Anyone must be able to stop a robotic mower with a slap of the palm, up to 100 N, anywhere on a large red button, outdoors in sun and rain. With heights from the ground and x forward from the return spring's axis (mm), the panel below is at 258. Two lugs, 3 thick and centred 33.5 either side, take 5 mm pivots at x -42, height 267, and a hood over them has its ceiling at 269.6. The spring is 20 across and pushes up with 5.5 to 7.8 N; a 10 x 3 magnet on its axis must sit at 264.5 and sink 5 when pressed; and the lid, at about 281, has a 78 x 82 window for the button. 30,000 a year.

A plunger on straight guides can jam when hit at a corner, so the button is a lever. It turns by 7° on two moulded 5 mm pins, and the magnet, 42 mm from them, sinks 42 × sin 7° = 5.1 mm.

A flange runs forward from the pins for 9 / sin 7° = 74 mm. Pressed, its front edge lands on the panel just at 7°, so much of a slap goes into the panel and not the pins. Released, the flange stops under the hood.

Pressed, the cap leans toward the front edge of the hood's opening, at x 29.4 and height 271.8. With the same gap all round at rest, its front would come within 0.14 mm of that edge, while the hood can shift by 0.2 mm on its screws. The button could then rub there and stay down, so the cap's front is set back by 0.6 mm. That leaves 0.74 mm, or 0.54 mm with the hood shifted.

The cap is about 54 × 56 mm and rises to 293, about 12 mm above the lid, with a chamfered rim. A lower tail at 282 shows behind it. Walls are 2 mm. A tube inside holds the magnet, and the spring stands round it and pushes under the cap's top.

It is injection moulded in ASA, so pins, flange and tube come in one shot and the red lasts in the sun.

CAD program (FreeCAD, mm):

```python
"""Stop button, a lever on two moulded pins."""

import math
import FreeCAD as App
import Part
from FreeCAD import Vector

WALL = 3
DRAFT = 1.5
CONSOLE_Z = 258
STOP_X, STOP_CAP, STOP_CORNER, STOP_TAIL, STOP_STEP, STOP_TOP = 42, (54, 56), 5, (7, 49), 282, 293
STOP_PIVOT, STOP_Z, STOP_ANGLE, STOP_PIN, STOP_LUG_Y = -STOP_X, CONSOLE_Z + 9, 7, 5, 33.5  # it is a lever on two pins behind its tail
STOP_MAGNET_Z = CONSOLE_Z + 6.5
STOP_LEAN = 0.6  # the cap's front is set back by this, because it leans toward the hood's edge when pressed


def slope(length, angle):
    return abs(length) * math.tan(math.radians(angle))


def oblong(size, radius, x, z, grow=0.0):
    """The outline of a level rectangle with round corners, grown by an offset."""
    a, b, r = size[0] / 2 - radius, size[1] / 2 - radius, radius + grow
    arcs = []
    for i, (cx, cy) in enumerate([(a, b), (-a, b), (-a, -b), (a, -b)]):
        angles = [math.radians(90 * i + turn) for turn in (0, 45, 90)]
        arcs.append([Vector(x + cx + r * math.cos(t), cy + r * math.sin(t), z) for t in angles])
    edges = []
    for arc, after in zip(arcs, arcs[1:] + arcs[:1]):
        edges.append(Part.Arc(*arc).toShape())
        edges.append(Part.LineSegment(arc[2], after[0]).toShape())
    return Part.Wire(edges)


def block(size, radius, x, z, top, grow, draft):
    """An oblong drawn up to a height, narrowing by the draft on its way."""
    end = grow - slope(top - z, draft)
    return Part.makeLoft([oblong(size, radius, x, z, grow), oblong(size, radius, x, top, end)], True, True)


def level_edges(shape, *heights):
    return [e for e in shape.Edges
            if any(all(abs(p.z - z) < 0.01 for p in [e.CenterOfMass] + [v.Point for v in e.Vertexes]) for z in heights)]


def button_body(inset):
    """The chamfered cap that stands through the lid, and its lower tail; or their room."""
    z, grow = STOP_Z - bool(inset), 0.5 - inset
    shoulder, top, step = STOP_TOP - 5 - inset * 0.4, STOP_TOP - inset, STOP_STEP - inset
    # the cap, its front set back by the lean, and the tail that shows behind it
    cap_plan = (STOP_CAP[0] - STOP_LEAN, STOP_CAP[1]), STOP_CORNER, 1 - STOP_LEAN / 2
    (reach, width), back = STOP_TAIL, 1 - STOP_CAP[0] / 2
    cap = block(*cap_plan, z, shoulder, grow, DRAFT)
    cap = cap.fuse(block(*cap_plan, shoulder, top, grow - slope(shoulder - z, DRAFT), 36)).removeSplitter()
    tail = block((2 * reach + 8, width), 3, back + 4, z, step, grow, DRAFT)
    if inset:
        cap = cap.makeFillet(inset / 2, level_edges(cap, shoulder, top))
        tail = tail.makeFillet(inset / 2, level_edges(tail, step))
    return cap.fuse(tail).removeSplitter()


STOP_REACH = (STOP_Z - CONSOLE_Z) / math.sin(math.radians(STOP_ANGLE))  # pressed, the flange's front edge lies on the console

width, magnet = 2 * STOP_LUG_Y - WALL - 0.5, STOP_MAGNET_Z
thickness = STOP_PIN / 2 + 0.1
flange = Part.Face(oblong((STOP_REACH, width), 1.5, STOP_PIVOT + STOP_REACH / 2, STOP_Z)).extrude(Vector(0, 0, thickness))
part = button_body(0).fuse(flange).removeSplitter()

joint = [e for e in part.Edges
         if abs(e.CenterOfMass.x + STOP_CAP[0] / 2 - 1) < 1
         and STOP_Z + STOP_PIN < e.CenterOfMass.z < STOP_STEP + 0.1]  # of tail and cap
# where the walls stand on the flange, inside its rim
foot = [e for e in level_edges(part, STOP_Z + thickness)
        if abs(e.CenterOfMass.y) < width / 2 - 1
        and STOP_PIVOT + 1 < e.CenterOfMass.x < STOP_PIVOT + STOP_REACH - 1]
part = part.makeFillet(0.8, foot + joint)

pins = [Part.makeCylinder(STOP_PIN / 2, 10, Vector(STOP_PIVOT, y, STOP_Z), Vector(0, 1, 0))
        for y in (STOP_LUG_Y - 8, -STOP_LUG_Y - 2)]
part = part.multiFuse(pins).removeSplitter()
part = part.cut(button_body(2))

# the magnet's holder
points = [(5.1, magnet), (6.6, magnet), (6.9, STOP_TOP - 1), (4.2, STOP_TOP - 1), (4.5, magnet + 3), (5.05, magnet + 3)]
profile = Part.Face(Part.makePolygon([Vector(r, 0, z) for r, z in points + points[:1]]))
holder = profile.revolve(Vector(0, 0, 0), Vector(0, 0, 1), 360)

result = part.fuse(holder).removeSplitter()
Part.show(result)
```
